An optical code disc has to turn with a motor shaft, and this part joins the two. Take zero at the shaft's shoulder, rearward positive.

The shaft stub is 5.99 across and ends at 7.7. From 3.2 on it has a flat, 2 mm from the axis. The disc is 29 across and 0.5 thick, with a 12.04 bore. Its printed front face must stand at 1.0, looking forward at a read head that comes in to a radius of 10. The lines are only 0.08 apart at a radius of 12.7, so the disc is centred optically before it is fixed. A circuit board lies at 10.2.

The part turns at up to 2,000 rpm and carries only the disc. It must come off for service. We build 20,000 a year.

With lines 0.08 apart, runout matters more than strength. The hub is turned from 6061-T6, and its bore, disc seat and collar are cut in one chucking so that they run true together.

The 6 mm bore slides on the 5.99 stub until the front face meets the shoulder. The collar's front face lies at 1.5. A 0.5 disc glued against it has its printed side at 1.0, with nothing in front of the lines. The collar is 15 across and gives the glue a land 1.5 wide. The 12 mm body leaves the disc 0.02 a side, room to centre it before the glue sets.

A set screw clamps the hub on the shaft's flat and lets it come off again. Its M2.5 hole is 5.9 from the front, well behind the disc, through a 3 mm wall. At 8 long the hub covers the stub and stays 2.2 from the board.

CAD program (FreeCAD, mm):

```python
"""Encoder hub."""

import FreeCAD as App
import Part
from FreeCAD import Vector

FRONT_BELL_L = 17
STACK_L = 40
STACK_AT = FRONT_BELL_L
REAR_BELL_AT = STACK_AT + STACK_L
REAR_ROOM_DEPTH = 10.5
REAR_WEB = 3
FLOOR_AT = REAR_BELL_AT + REAR_ROOM_DEPTH + REAR_WEB
HEAD_PAD_H = 1
HEAD_H = 3
READ_GAP = 0.8
DISC_T = 0.5
DISC_AT = FLOOR_AT + HEAD_PAD_H + HEAD_H + READ_GAP
HUB_L, HUB_D, HUB_BORE = 8, 12, 6
COLLAR_D, COLLAR_FROM, COLLAR_T = 15, 1.5, 1
HUB_AT = DISC_AT + DISC_T - COLLAR_FROM  # a shoulder of the shaft
SET_SCREW_AT = 80.2


def section(*points):
    """Half a section through the z axis; a point is radius, z."""
    corners = [Vector(x, 0, z) for x, z in points]
    return Part.Face(Part.makePolygon(corners + corners[:1]))


r, bore, collar = HUB_D / 2, HUB_BORE / 2, COLLAR_D / 2
hub = section((bore + 0.3, 0), (r - 0.3, 0), (r, 0.3), (r, COLLAR_FROM), (collar, COLLAR_FROM), (collar, COLLAR_FROM + COLLAR_T), (r, COLLAR_FROM + COLLAR_T),
              (r, HUB_L), (bore, HUB_L), (bore, 0.3)).revolve(Vector(0, 0, 0), Vector(0, 0, 1), 360)
set_screw = Part.makeCylinder(2.5 / 2, collar, Vector(0, 0, SET_SCREW_AT - HUB_AT), Vector(1, 0, 0))

result = hub.cut(set_screw)
Part.show(result)
```
